A technician reaches the mains side of a charging station through an opening in its plastic side wall. This part closes it.

- Opening in the 3.5 mm wall: 122 × 312 mm, corner radius 9; its centre is the datum, x toward the back, y down
- Behind the wall an earthed steel frame with M4 nuts at x 30, y ±140, and a window 100 × 256 mm on the datum
- The charger inside gives off about 50 W and is cooled by natural draught; the frame's back has 18 air slots, 50 × 5 mm
- Guests must not open it or touch anything live
- The face stays within the wall's thickness
- Hands touch its edges during service; the maker's deburring tumbler takes pieces up to 300 mm
- Quantity: 3,000 a year

Flat, vented and in reach of guests: a 2 mm steel sheet does this without a forming tool. It is laser-cut from S235 and powder coated. At 120 × 310 mm it leaves 1 mm all round in the opening, lies on the frame and sits 1.5 mm below the wall's face.

Two M4 screws hold it at the frame's nuts. Their heads need a key, so guests can't open it; they stand 0.7 mm proud of the wall.

Powder coat insulates: with it under the screw heads, nothing sure would tie the panel to the earthed frame, and a loose mains wire could make it live. So the coating is masked off 9 mm across round both screw holes on the outer face, and the 7.6 mm heads bear on bare steel. A smear of contact grease keeps the 0.7 mm left bare round each head from rusting. The screws carry the earth on into the frame's nuts; the frame's designer is asked to have both pressed in before the frame is coated, and their threads kept free of coating.

Ten slots, 40 × 5 mm, let the air through, five low and five high so that warm air draws cool air in. Together they open about 1,950 mm². With the air inside 20 K warmer they carry only about 5 W; the rest of the heat leaves by the slots in the frame's back and through the housing's walls. All lie over the frame's window, and 5 mm is too narrow for a finger.

The panel is too long for the tumbler, so its outer edges and the slots get a 0.3 mm break on both faces, brushed by hand before coating. With a break on the outer face alone, the inner one would be sharp where fingers close round it once the panel is off.

The part in FreeCAD (millimetres):

```python
"""Service panel."""

import FreeCAD as App
import Part
from FreeCAD import Vector

CLEAR = {3: 3.4, 4: 4.5, 5: 5.5, 6: 6.6}  # ISO 273 medium clearance holes
THIN = 2
EDGE_BREAK = 0.3  # brushed on handled sheets that are too long to tumble
SERVICE = (120, 310)
SERVICE_SCREWS = [(30, -140), (30, 140)]
SERVICE_VENTS = [(-20, -90), (-20, 90)]


def discs(centres, d):
    return [Part.makeCylinder(d / 2, THIN, Vector(x, y, 0)) for x, y in centres]


def slot(x, y, length, width, angle):
    r = width / 2
    h = length / 2 - r
    wire = Part.Wire([
        Part.LineSegment(Vector(-h, -r, 0), Vector(h, -r, 0)).toShape(),
        Part.Arc(Vector(h, -r, 0), Vector(h + r, 0, 0), Vector(h, r, 0)).toShape(),
        Part.LineSegment(Vector(h, r, 0), Vector(-h, r, 0)).toShape(),
        Part.Arc(Vector(-h, r, 0), Vector(-h - r, 0, 0), Vector(-h, -r, 0)).toShape(),
    ])
    solid = Part.Face(wire).extrude(Vector(0, 0, THIN))
    solid.Placement = App.Placement(Vector(x, y, 0), App.Rotation(Vector(0, 0, 1), angle))
    return solid


def edges_at(edges, z):
    """Those of the edges that lie level at this height."""
    return [e for e in edges if all(abs(v.Z - z) < 0.01 for v in e.Vertexes)]


def make_service_panel():
    width, height = SERVICE
    part = Part.makeBox(width, height, THIN, Vector(-width / 2, -height / 2, 0))
    part = part.makeFillet(8, [e for e in part.Edges if abs(e.CenterOfMass.z - THIN / 2) < 0.01])

    cuts = discs(SERVICE_SCREWS, CLEAR[4])  # coating masked off 9 across round these on the outer face, for the earth
    for x, y in SERVICE_VENTS:
        for i in range(5):
            cuts.append(slot(x, y + (i - 2) * 11, 40, 5, 35))
    part = part.cut(cuts)

    # the screw holes' full circles have a single vertex and stay sharp
    rims = [e for z in (0, THIN) for e in edges_at(part.Edges, z) if len(e.Vertexes) == 2]
    return part.makeChamfer(EDGE_BREAK, rims)


result = make_service_panel()
Part.show(result)
```
